- Carries the foot of a coil spring round a column, and sets how hard that spring lifts the arm above it.
- The spring is 65 mm outside, of 5 mm wire, 3.3 N/mm. It presses with up to 600 N.
- The column has an M52 x 3 thread. Below it, a socket of 64 mm outside diameter ends in a flat face, the datum. A shoulder on the column, 57 mm above that face, ends the adjustment. The thread stops 5.5 mm below it.
- The user must be able to add at least 130 N, with a hand tool, as heavier wire coils are fitted. The setting must not creep.
- It is in full view, near flux dust and gloves.
- Needed: 200 a year.

130 N at 3.3 N/mm is 40 mm of movement, so the cup can be at most 17 mm high between socket and shoulder. It is 12 mm high. That moves it 45 mm, or 15 turns, each adding 10 N and 150 N in all.

The cup is simply a nut. Twelve millimetres hold four turns of M52 x 3. Right at the top, where the thread stops short of the shoulder, about two turns still bear, ample for 600 N. So fine a pitch on that diameter holds its setting by friction.

The outside is 66 mm, so the flat top supports the full width of the spring's wire. The lowest 4 mm are turned down to 63 mm. Two opposite holes, 5 mm across and 4 mm deep, take a pin spanner to DIN 1810 B.

It is turned from free-cutting bar in one chucking and drilled. Chrome covers the outside, and the thread is masked so that it still runs.

The model, in CadQuery:

```python
"""Lower cup. A nut on the column: screwed up, it adds 10 N a turn and 150 N in all to the spring, for the coil's weight. Holes for a pin spanner DIN 1810 B."""

import cadquery as cq

COLUMN_THREAD = (52, 3)
CUP_D = 66
LOWER_CUP_H = 12
edge = 0.5

bore = COLUMN_THREAD[0]
r_bore, r_foot, r_cup = bore / 2, (CUP_D - 3) / 2, CUP_D / 2

# Half section; square outer corners get a chamfer.
cup = (
    cq.Workplane("XZ")
    .polyline([
        (r_bore + edge, 0),
        (r_foot - edge, 0),
        (r_foot, edge),
        (r_foot, 4),
        (r_cup - edge, 4),
        (r_cup, 4 + edge),
        (r_cup, LOWER_CUP_H - edge),
        (r_cup - edge, LOWER_CUP_H),
        (r_bore + edge, LOWER_CUP_H),
        (r_bore, LOWER_CUP_H - edge),
        (r_bore, edge),
    ])
    .close()
    .revolve(360, (0, 0), (0, 1))
)

# Spanner holes, with a drill point
d, depth = 5, 4
pin_hole = (
    cq.Workplane("XZ", origin=(0, 0, 8))
    .polyline([
        (r_cup, 0),
        (r_cup, d / 2),
        (r_cup - depth, d / 2),
        (r_cup - depth - 0.3 * d, 0),
    ])
    .close()
    .revolve(360, (0, 0), (1, 0))
)

result = cup.cut(pin_hole).cut(pin_hole.mirror("YZ"))
```
